One side of a slider's channel has to be closed from the base's outer wall up to a slot at the top, through which the carriage's neck runs. Heights are from the base's underside, widths from the middle, lengths from the base's motor end: the base is 520 mm long, its wall top is at 20.5 with a ledge 0.8 mm high inside 23.7. At each end a casting offers a seat at 37.8 with an M3 thread 13 out, at 15 and 505, and a pad 8.7 mm long, reaching 8.3 out, that rises to 40; at the far end an ear fills 21.7 to 26.6 high, 13.2 mm long. The neck reaches 5 out, the carriage below the slot comes up to 37.3 and its cover above starts at 40.6, but runs over the screws with an arch 42.4 high and 17 out, and a magnet strip of 3 x 1 mm must lie level with the top. It travels by courier; 6,000 a year.

The same section runs over half a metre, so this is a 6063 extrusion, sawn to 519.2 mm, notched, drilled and anodised. That leaves 0.4 mm at each end. Metal also stands a courier's knocks better than a thin plastic cover of that length.

The top is a flat lip from 37.8 to 40 mm. Its underside clears the carriage by 0.5 mm, and its edge, 6 mm from the middle, leaves 1 mm beside the neck. A step 1 mm deep along that edge takes the magnet. From there a 1.5 mm wall curves down to the base, where the foot stands outside the ledge with 0.2 mm of play. The ledge stops it from being pushed in, so one screw at each end is enough. A truss head 1.9 mm high passes under the carriage cover's arch with 0.5 mm to spare.

Notches round the end pads have 1.5 mm corner radii. A further notch at the far end, 13.6 mm long and open below 27 mm, clears the ear.

The model, in build123d:

```python
"""Side cover left."""

import math
from build123d import *

BASE_L, BASE_W, BASE_H = 520, 52, 20.5
CLEAR = {2: 2.2, 2.5: 2.7, 3: 3.4}
TOP_Z, COVER_WALL, COVER_R = 40, 1.5, 2  # wall
COVER_FOOT_Y, COVER_BELLY, COVER_TOP_Y = 25.4, (25.3, 29), 23.8
SLOT_Y, LIP_Z, LIP_Y = 6, 37.8, 17.5
COVER_GAP = 0.4  # at each end
COVER_SCREW_X, COVER_SCREW_Y = 15, 13
END_NOTCH_L, END_NOTCH_Y, END_NOTCH_R = 9.5, 9.2, 1.5  # round the end pads
EAR_NOTCH_L, EAR_NOTCH_Z = 14, 27
MAGNET_W = 3
MAGNET_T = 1
DOWN = (Align.CENTER, Align.CENTER, Align.MAX)


def bore(places, d, depth):
    with Locations(*places):
        Cylinder(d / 2, depth, align=DOWN, mode=Mode.SUBTRACT)


def near(shapes, spots, reach=0.05):
    """The corners of a sketch that lie at these spots, on either side."""
    return [v for v in shapes if any(math.hypot(abs(v.X) - a, v.Y - b) < reach for a, b in spots)]


def side_cover_section():
    """The section of the cover on +y."""
    foot, belly, eave = (COVER_FOOT_Y, BASE_H), COVER_BELLY, (COVER_TOP_Y, TOP_Z)
    inner_eave, seat = (COVER_TOP_Y - COVER_WALL + 0.3, TOP_Z - COVER_WALL), SLOT_Y + MAGNET_W
    with BuildSketch(Plane.YZ) as section:
        with BuildLine():
            ThreePointArc(foot, belly, eave)
            Polyline(eave, (seat, TOP_Z), (seat, TOP_Z - MAGNET_T), (SLOT_Y, TOP_Z - MAGNET_T), (SLOT_Y, LIP_Z), (LIP_Y, LIP_Z),
                     (LIP_Y + 1, inner_eave[1]), inner_eave)
            ThreePointArc(inner_eave, (belly[0] - COVER_WALL, belly[1]), (foot[0] - COVER_WALL, BASE_H))
            Line((foot[0] - COVER_WALL, BASE_H), foot)
        make_face()
        fillet(near(section.vertices(), [eave]), COVER_R)
        fillet(near(section.vertices(), [inner_eave]), 0.8)
        fillet(near(section.vertices(), [foot]), 0.4)
    return section.sketch


with BuildPart() as cover:
    extrude(side_cover_section().moved(Pos(COVER_GAP, 0, 0)), amount=BASE_L - 2 * COVER_GAP, dir=(1, 0, 0))
    with BuildSketch(Plane.XY.offset(TOP_Z)):
        with Locations((0, 0), (BASE_L, 0)):
            RectangleRounded(2 * END_NOTCH_L, 2 * END_NOTCH_Y, END_NOTCH_R)
    extrude(amount=LIP_Z - TOP_Z, mode=Mode.SUBTRACT)
    with Locations((BASE_L, 0, EAR_NOTCH_Z)):  # notch for the ear at the far end
        Box(2 * EAR_NOTCH_L, BASE_W, EAR_NOTCH_Z, align=DOWN, mode=Mode.SUBTRACT)
    bore([Pos(x, COVER_SCREW_Y, TOP_Z) for x in (COVER_SCREW_X, BASE_L - COVER_SCREW_X)], CLEAR[3], TOP_Z - LIP_Z)

result = cover.part
```
